Needed: 400 a year of the beam that joins a drive wheel and a rear caster on each side of a 300 kg indoor carrier, and rocks between them over uneven floors.

Datum: the pivot axis, which runs across the carrier.
- A pivot sleeve of 25 mm outside diameter passes across the beam at the datum.
- 280 mm ahead, the drive wheel's axle block (60 mm long, 45 wide) joins from below at 20 mm under the axis. The wheel runs 63 mm outboard of the beam and carries up to 620 N. The front caster's lever presses down on a toe of this block, 331 mm ahead of the datum.
- 75 mm behind, a caster's mounting pad (56 mm long, 80 wide) joins at the same level. The caster gives 1240 N up at 97 mm behind the pivot, or 1410 at 53.
- The beam swings 2.5 degrees each way inside a housing 90 mm wide. Polyurethane stops with a 10 mm radius hang 24 mm above the axis, 81 mm before and behind it.

The wheel hangs 63 mm to one side, so the beam is twisted by 620 x 63 = 39 N m as well as bent. A closed tube takes both; an open channel would twist. I use 40 x 40 x 3 square tube in S235, sawn to length and welded to its neighbours.

Bending is worst at the pivot: 1240 N x 97 mm = 120 N m, just under 30 MPa with the cross hole counted. That hole lies at mid-height, where it costs little strength. The wheel's side bends the beam no more than the caster's: 620 N x 280 mm alone would be 174 N m, but the lever on the toe works against it, and on a free pivot the two sides balance.

The 40 mm height puts the underside 20 mm below the axis, where block and pad join. The top is 4 mm under the stops, whose far edges it meets at 91 x sin 2.5 = 4 mm.

The tube is 423 mm long, 5 mm past block and pad at each end, which leaves a ledge for the weld. The hole is 25.2 mm, so the sleeve slides in before welding. The beam fits either side.

The model, in build123d:

```python
"""Rocker beam. The origin is the middle of its rear end, with x forward and z up; the pivot axis crosses it at x = 108.
PIVOT_X, BEAM_FROM and BEAM_TO are measured from the drive wheel's axle."""

from build123d import *

TUBE = 30
TUBE_WALL = 2
TUBE_R = 4
PIVOT_X = -280
BEAM, BEAM_WALL, BEAM_R, BEAM_FROM, BEAM_TO = 40, 3, 6, -388, 35
SLEEVE_D = 25
SLEEVE_GAP = 0.2
HANGING = (Align.CENTER, Align.CENTER, Align.MAX)


def through(d, places, plane=Plane.XY, depth=None):
    """Holes in the piece that is being built: right through, or so deep below the plane."""
    with Locations(*[plane * Pos(x, y) for x, y in places]):
        Cylinder(d / 2, depth or 2000, align=HANGING if depth else Align.CENTER, mode=Mode.SUBTRACT)


def tube(length, wall=TUBE_WALL, size=TUBE, r=TUBE_R):
    """Square tube along x, from 0."""
    with BuildPart() as part:
        with BuildSketch(Plane.YZ):
            RectangleRounded(size, size, r)
            RectangleRounded(size - 2 * wall, size - 2 * wall, r - wall, mode=Mode.SUBTRACT)
        extrude(amount=length)
    return part.part


with BuildPart() as beam:
    add(tube(BEAM_TO - BEAM_FROM, BEAM_WALL, BEAM, BEAM_R))
    through(SLEEVE_D + SLEEVE_GAP, [(PIVOT_X - BEAM_FROM, 0)], Plane.XZ)

result = beam.part
```
